- Outer sleeve of a robot's left forearm; it turns with the hand by ±80°. Distances run down the arm from the shoulder; x points away from the body.
- It is carried by two ears on the turning wrist, 60 mm across, at x+ and x−, with holes for 2.9 mm screws at 386.5.
- The hand's round carrier, 75 mm across, fills 394 to 432 and turns with it. The screw that keeps the hand in is driven from the back at 389.
- Fixed parts: a soft skirt over the top, 44 mm inner radius, its lower edge slanting from 305 outside to 333 inside; a ring of 38.5 mm radius at 348.
- Knuckles at 514; the fingers close toward the body. The thumb's hinge is at 490, 54 forward.
- Light knocks, painted finish. 100 a year.

The sleeve is a long thin tube with a slanted mouth. I print it in ABS filament, standing on its round upper end because that is its only flat one, then fill, sand and paint it.

The wall is 2.5 mm. The upper part is round, since it turns inside the skirt and about 1.5 mm outside the fixed ring. Lower down it becomes an oval of about 88 × 102 mm.

The cuff reaches about 510 on the outside and only about 433 on the inside. That hides the carrier all round and leaves thumb and fingers free to close.

Two bosses reach in to the ears and take the screws in counterbores. Four ribs, 3 mm thick, stop 0.25 mm from the carrier and steady the shell below those screws. An 8 mm hole at the back admits a screwdriver to the hand's screw. Two round studs on the inner side and two small holes in front complete it.

The model, in CadQuery:

```python
"""Left forearm shell.

The shoulder is the origin and z points up, so a distance down the arm is a negative z. x points away from the body, and the front is -y.
"""

import math
import cadquery as cq

ELBOW_S, KNUCKLE_S = 258, 514  # down the arm from the shoulder
WALL = 2.5  # printed shells
SEAM = 0.25  # each side of a parting
FOREARM = [(266, 0, 44, 44, 2), (300, 0, 43.5, 43.5, 2), (336, 0, 42.5, 42.5, 2), (366, 0, 43, 45, 2.1), (400, 0, 43, 48, 2.15), (440, 1, 44, 50, 2.15),
           (480, 1, 44, 51, 2.15), (524, 0, 41, 49, 2.15)]  # distance from the shoulder, centre (outward), half width, half depth, fullness: 2 is round, as it must be where it turns inside the skirt
FOREARM_TOP = 304.5
FOREARM_STUDS, STUD_D = (339, 414), 7  # on the inner side
CUFF_EDGE = [(-52, 428), (-22, 445), (4, 460), (19, 481), (29, 501), (54, 516)]  # outward, distance from the shoulder
CUFF_HOLES = [(26, 452), (26, 461)]
PALM = [(432, 0, 37, 37, 2), (446, 0, 34, 37, 2.1), (468, -2, 24, 36, 2.6), (490, -1, 16, 36, 3.4), (505, 0, 12, 36, 4)]
BRACKET = 2.5
TWIST_D = 60
TWIST_H = 21
HUB_SEAT = BRACKET + TWIST_H
TWIST_OUT = HUB_SEAT + 7
SHORT_SPACER = 40
ELBOW_YOKE_REACH = 48.5
FORE_BULKHEAD_S = ELBOW_S + ELBOW_YOKE_REACH
FORE_TWIST_S = FORE_BULKHEAD_S + BRACKET + SHORT_SPACER
SOCKET_S = FORE_TWIST_S + TWIST_OUT
SOCKET_H = 14.5
WRIST_SCREW_S = 389
CUFF_SCREW_S = SOCKET_S + 7
CLEAR = {2: 2.4, 2.2: 2.6, 2.5: 2.9, 2.9: 3.4, 3: 3.4, 3.5: 3.9, 4: 4.5, 5: 5.5, 6: 6.6, 8: 9}  # clearance holes


def through(rows, lengths):
    """The row at s, on curves through the given rows that never overshoot. Steps go by the first column and the columns named."""
    steps = [math.hypot(b[0] - a[0], max(abs(b[i] - a[i]) for i in lengths)) for a, b in zip(rows, rows[1:])]
    rates = [[(v - u) / h for u, v in zip(a, b)] for a, b, h in zip(rows, rows[1:], steps)]
    slopes = [rates[0], *([2 * p * q / (p + q) if p * q > 0 else 0 for p, q in zip(a, b)] for a, b in zip(rates, rates[1:])), rates[-1]]

    def row(s):
        run, k = s * sum(steps), 0
        while k < len(steps) - 1 and run > steps[k]:
            run, k = run - steps[k], k + 1
        t, h = run / steps[k], steps[k]
        return [(1 + 2 * t) * (1 - t) ** 2 * a + t * (1 - t) ** 2 * h * p + t * t * (3 - 2 * t) * b + t * t * (t - 1) * h * q
                for a, b, p, q in zip(rows[k], rows[k + 1], slopes[k], slopes[k + 1])]
    return row


def bisect(short, low, high):
    """The value between low and high at which short(value) stops being true."""
    for _ in range(24):
        mid = (low + high) / 2
        low, high = (mid, high) if short(mid) else (low, mid)
    return low


def oval(angle, full):
    """A point of the unit section, angle from its front: full 2 is a circle, 4 a rounded square."""
    u, v = math.sin(math.radians(angle)), math.cos(math.radians(angle))
    r = (abs(u) ** full + abs(v) ** full) ** (-1 / full)
    return r * u, r * v


forearm_row = through(FOREARM, (2,))


def forearm_skin(s, t):
    down, centre, width, depth, full = forearm_row(1 - s)
    u, v = oval(180 * t, full)
    return cq.Vector(centre + width * u, -depth * v, -down)


def normal_of(skin, s, t, step=1e-3):
    return (skin(s, t + step) - skin(s, t - step)).cross(skin(s + step, t) - skin(s - step, t)).normalized()


def net_of(skin, sections=20, count=20):
    """Points and outward normals of a skin. Moved along these, its end sections stay flat."""
    net = []
    for i in range(sections):
        s, row = i / (sections - 1), []
        for j in range(count):
            t = 2 * j / count - 1
            normal = normal_of(skin, s, t)
            if i in (0, sections - 1):
                normal = cq.Vector(normal.x, normal.y, 0) * (1 / max(1 - normal.z ** 2, 0.5))
            row.append((skin(s, t), normal))
        net.append(row)
    return net


def inside(skin, wall=0.0):
    """The solid within a skin, less wall all round (a negative wall adds), lofted through its sections."""
    wires = []
    for row in net_of(skin):
        points = [p - n * wall for p, n in row]
        edge = cq.Edge.makeSpline(points, periodic=True, parameters=list(range(len(points) + 1)))
        wires.append(cq.Wire.assembleEdges([edge]))
    return cq.Workplane(obj=cq.Solid.makeLoft(wires))


CARRIER_R = 37.5
CARRIER_S = SOCKET_S + SOCKET_H

length = cq.Workplane("XY", origin=(0, 0, -600)).rect(198, 198).extrude(600 - FOREARM_TOP)
part = inside(forearm_skin).intersect(length).cut(inside(forearm_skin, WALL))

edge = [(x, -s) for x, s in CUFF_EDGE]
cuff = (
    cq.Workplane("XZ")
    .moveTo(*edge[0])
    .spline(edge[1:], includeCurrent=True)
    .lineTo(edge[-1][0], -600)
    .lineTo(edge[0][0], -600)
    .close()
    .extrude(99, both=True)
)
part = part.cut(cuff)

within = inside(forearm_skin, 1)
rib = cq.Workplane("XY", origin=(0, 0, -PALM[0][0])).rect(3, 120).extrude(PALM[0][0] - CARRIER_S)
for angle in (45, -45):  # four ribs steady it on the palm's carrier
    part = part.union(rib.rotate((0, 0, 0), (0, 0, 1), angle).intersect(within))
part = part.cut(cq.Workplane("XY").circle(CARRIER_R + SEAM).extrude(-KNUCKLE_S))

# where the shell is screwed on: on the outer and the inner side
for side in (1, -1):
    seat = cq.Workplane("YZ", origin=(side * (TWIST_D / 2 + 5.5), 0, -CUFF_SCREW_S))
    boss = seat.workplane(offset=-side * 6.5).circle(10 / 2).extrude(side * 40).intersect(within)
    part = (
        part.union(boss)
        .cut(seat.circle(CLEAR[3] / 2).extrude(-side * 7))
        .cut(seat.circle(6.4 / 2).extrude(side * 40))
    )
part = part.cut(cq.Workplane("XY", origin=(0, 0, 10 - CUFF_SCREW_S)).circle((TWIST_D + 0.1) / 2).extrude(-20))

for at in FOREARM_STUDS:
    p = forearm_skin(bisect(lambda s: forearm_skin(s, 0).z < -at, 0, 1), -0.5)
    stud = cq.Workplane("XY", origin=(p.x - (STUD_D / 2 - 2), p.y, p.z)).sphere(STUD_D / 2, direct=(1, 0, 0))
    part = part.union(stud)

wrist_screw = cq.Workplane("XZ").center(0, -WRIST_SCREW_S).circle(8 / 2).extrude(-60)
cuff_holes = cq.Workplane("XZ").pushPoints([(x, -s) for x, s in CUFF_HOLES]).circle(2.5 / 2).extrude(70)

result = part.cut(wrist_screw).cut(cuff_holes)
```
